Inside a pump's sheet steel hood, a fan draws air through a grille in the end panel and should push all of it through a coil of oil tube. Without a barrier, air slips out between panel and coil. This part closes that path. Datum: the panel's inner face and the fan's axis.

- The panel is 1.5 mm steel. Its grille lies within 98 mm of the axis.
- The fan is 256 mm across and starts 25.5 mm from the panel.
- The coil is 12 mm tube on a mean radius of 149 mm. It starts 22.5 mm from the panel and moves away by 13.5 mm a turn.
- A plastic comb on the coil, 149 mm and more from the axis, starts at 20.5 mm.
- The hood's walls are 168 mm from the axis.
- Warm, dusty air; it is lifted off with the hood; 400 a year.

A plain ring round the grille does the job if it ends close to the coil and on the coil's own radius. I give it a bore of 298 mm, which is twice the coil's mean radius, so its edge faces the first turn.

The comb sets the length. It starts 20.5 mm from the panel, and a ring of 19.5 mm stops 1 mm short of it. That leaves 3 mm to the tube where the coil starts. On the bare coil the gap would widen as the turn moves away, to 16.5 mm after a full turn and 10 mm on average. That is too much: the slits between the coil's 7.6 turns are 1.5 mm wide and come to 10 mm in all, so about as much air would slip past the coil as goes through it. A ring cut to follow the helix would be up to 33 mm long, and would catch on the fan when the hood is lifted off. So I ask the coil's designer for a strip of the same sheet, rolled to 296 mm outside and welded to the front of its first turn. It widens from nothing where the coil starts to 13 mm where it meets the incoming tube, and keeps the gap at 3 mm all round. Beside 10 mm of slits, those 3 mm would still let nearly a quarter of the air past. So the ring has a lining of silicone sponge, 3 mm thick and 23.5 mm wide, glued into its bore from the panel on. It stands 4 mm out of the ring, presses 1 mm on the coil's strip, gives way when the hood is lifted off, and passes the fan with 2 mm to spare. The lining can't do without the strip: on the bare coil it would leave up to 12.5 mm open.

The ring is a strip of 1.5 mm steel DC01, laser cut and rolled, with a seam left 0.5 mm open. Steel of the panel's own thickness welds to it easily, and both are then powder coated. The seam lies at the bottom. The weld is laid outside the ring, so that the bore stays free for the lining, which is glued in with silicone adhesive after the coating.

CAD program (OpenSCAD, mm):

```openscad
// Fan collar. Rolled strip, welded to the hood's end; it keeps the fan's air from slipping out ahead of the coil.
// Its sponge lining bears on the strip along the coil's first turn

$fn = 360;

COIL_R = 149;
HOOD_T = 1.5;
COLLAR_L = 19.5;
COLLAR_SEAM = 0.5;
LINING_T = 3;
LINING_L = COLLAR_L + 4;

linear_extrude(COLLAR_L)
    difference() {
        circle(COIL_R + HOOD_T);
        circle(COIL_R);
        translate([-COLLAR_SEAM, -2 * COIL_R])
            square([COLLAR_SEAM, 2 * COIL_R]);
    }

// silicone sponge, glued in after coating; drawn free, before the coil's strip presses it back by 1
linear_extrude(LINING_L)
    difference() {
        circle(COIL_R);
        circle(COIL_R - LINING_T);
    }
```
